- Job: the lower half of a light clamp round a drone's arm tube. The upper half is another part: the tail of a motor mount at six places, the foot of a small mast at a seventh.
- Datum: tube axis. The tube is 30 mm across.
- Two M3 screws at 20 mm on either side of the axis come from below and thread into what lies above, with thread lock.
- Screws under the motor mounts are 30 mm long and must enter a speed controller whose underside is 18 mm above the axis, by 4 to 8 mm.
- Load: a 130 g controller in a 3 g landing, about 4 N, with constant vibration.
- It must grip although tubes vary slightly in size.
- Pesticide mist, sun, water.
- 14,000 a year.

Four newtons is little; the strap's real task is to keep its grip under vibration. At 14,000 a year I mould it in PA6-GF30, which is stiff and does not corrode against the tube. It creeps under the screws' heads and takes up water, so the screws lose part of their tension. Four newtons need little of it, and the thread lock keeps the screws from turning out.

It is a half-ring with a 3 mm wall, 12 mm long. It stops 0.3 mm short of the tube's axis, so tightening always closes it on the tube, even on a slightly thin one.

The screws pass through round ears, 7.8 mm across, that merge into the ring. Their seats are 7 mm below the axis. A 30 mm screw then spends 7 + 18 = 25 mm on its way and enters the controller by 5 mm.

The 3.4 mm holes and the ears have draft for the mould. Inside corners are rounded to 0.8 mm, where the ears would otherwise start a crack.

The model, in CadQuery:

```python
"""Tube strap. The tube's axis is x, and z points down on the drone."""

import math
import cadquery as cq


def tan(a):
    return math.tan(math.radians(a))


DRAFT, BLEND = 2, 0.8  # castings and mouldings
SPLIT = 0.3  # each half of a clamp stops this short of the tube's axis
M3_CLEAR = 3.4
ARM_D = 30
WALL = 3
EAR_H = 7
EAR_D = 7.8
HOLE_DRAFT = 1.5
STRAP_Y = 20
STRAP_L = 12
STRAP_HOLES = [(0, STRAP_Y), (0, -STRAP_Y)]


def post(d, z0, z1, at, draft):
    """Round bosses or holes from z0 to z1: d across at z1, wider by the draft at z0."""
    r0 = d / 2 + (z1 - z0) * tan(draft)
    return cq.Workplane("XY", origin=(0, 0, z0)).pushPoints(at).circle(r0).extrude(z1 - z0, taper=draft)


def half_shell(d, wall, length):
    """The outside of half a sleeve round a tube along x, with drafted ends."""
    ends = cq.Workplane("XY", origin=(0, 0, SPLIT)).rect(length, 2 * d).extrude(d - SPLIT, taper=DRAFT)
    return cq.Workplane("YZ").circle(d / 2 + wall).extrude(length / 2 + 1, both=True).intersect(ends)


# The room of the tube
trough = cq.Workplane("YZ").circle(ARM_D / 2).extrude(STRAP_L, both=True)

strap = (
    half_shell(ARM_D, WALL, STRAP_L)
    .union(post(EAR_D, SPLIT, EAR_H, STRAP_HOLES, DRAFT))
    .cut(post(M3_CLEAR, SPLIT, EAR_H, STRAP_HOLES, HOLE_DRAFT))
    .cut(trough)
)

# The inside corners where the ears meet the sleeve
corners = cq.selectors.BoxSelector(
    (-5, 15.5, 0), (5, 19, EAR_H + 1), boundingbox=True
) + cq.selectors.BoxSelector(
    (-5, -19, 0), (5, -15.5, EAR_H + 1), boundingbox=True
)

result = strap.edges(corners).fillet(BLEND)
```
